- An upright wall inside a writing desk. A small cupboard lies to its left and a column of three small drawers to its right.
- Datum: the wall's front edge and the top of the desk floor.
- The desk's cover is 186 mm above the floor. Both have a groove for the wall, 10.2 mm wide and 3 mm deep. It starts 4 mm behind datum, has 3.5 mm corner radii, and runs out at the back.
- The desk's back sheet stands 301 mm behind datum.
- Two shelves, 6 mm thick, meet the right face with their middles 61 and 125 mm up. They reach 2.75 mm past that face along their whole depth.
- The cupboard door comes to rest against the front left edge when fully open.
- Each shelf carries a drawer with 20 N in it.
- The grooves must not show from the front. 120 a year.

Pine, 10 mm thick, fits the grooves with 0.2 mm to spare and gives the door a solid edge to rest on. The wall is routed and then painted, with its glue faces masked.

It is 301 mm deep and 192 mm high, so 3 mm enters the floor and 3 mm the cover. Over the front 12 mm the height drops to the visible 186 mm. This shoulder hides the grooves. It also keeps the square tongue behind their round ends, which reach full width only 7.5 mm back.

The right face has two housings 6.2 mm wide and 3 mm deep, open from front to back, so the shelves can slide in after the wall is glued. They leave 7 mm of wood. The cupboard face stays plain, and all the housings can be cut from one side.

The part in CadQuery (millimetres):

```python
"""Hinge wall."""

import cadquery as cq

FIT = 0.2  # a housing is so much wider than its board
CORNER = 3.5  # inside corners, a little over the 6 mm cutter
BOARD = 20
PLY = 6
DRAWER_D = 415
DESK_D = DRAWER_D - BOARD
GALLERY, GALLERY_END = 80, DESK_D - 14
ROW = 58
PARTITION = 10
SHALLOW = 3
SHOULDER = 12
GALLERY_H = 3 * ROW + 2 * PLY
SHELVES = [i * (ROW + PLY) - PLY / 2 for i in (1, 2)]
SMALL_D = GALLERY_END - GALLERY


def recess(x, y, z, corner=CORNER):
    """A routed recess: the cutter stands along X and leaves round corners."""
    return cq.Workplane("XY").box(x, y, z).edges("|X").fillet(corner)


def partition(*faces):
    """Housed top and bottom behind a shoulder, with shelf housings in the given faces."""
    wall = cq.Workplane("XY", origin=(0, 0, -SHALLOW)).box(
        PARTITION, SMALL_D, GALLERY_H + 2 * SHALLOW, centered=(True, False, False)
    )
    for z in (-ROW / 2, GALLERY_H + ROW / 2):
        wall = wall.cut(recess(PARTITION, 2 * SHOULDER, ROW).translate((0, 0, z)))
    for s in faces:
        housings = (
            cq.Workplane("XY")
            .pushPoints([(s * PARTITION / 2, 0, z) for z in SHELVES])
            .box(2 * SHALLOW, SMALL_D, PLY + FIT, centered=(True, False, True))
        )
        wall = wall.cut(housings)
    return wall


result = partition(1)
```
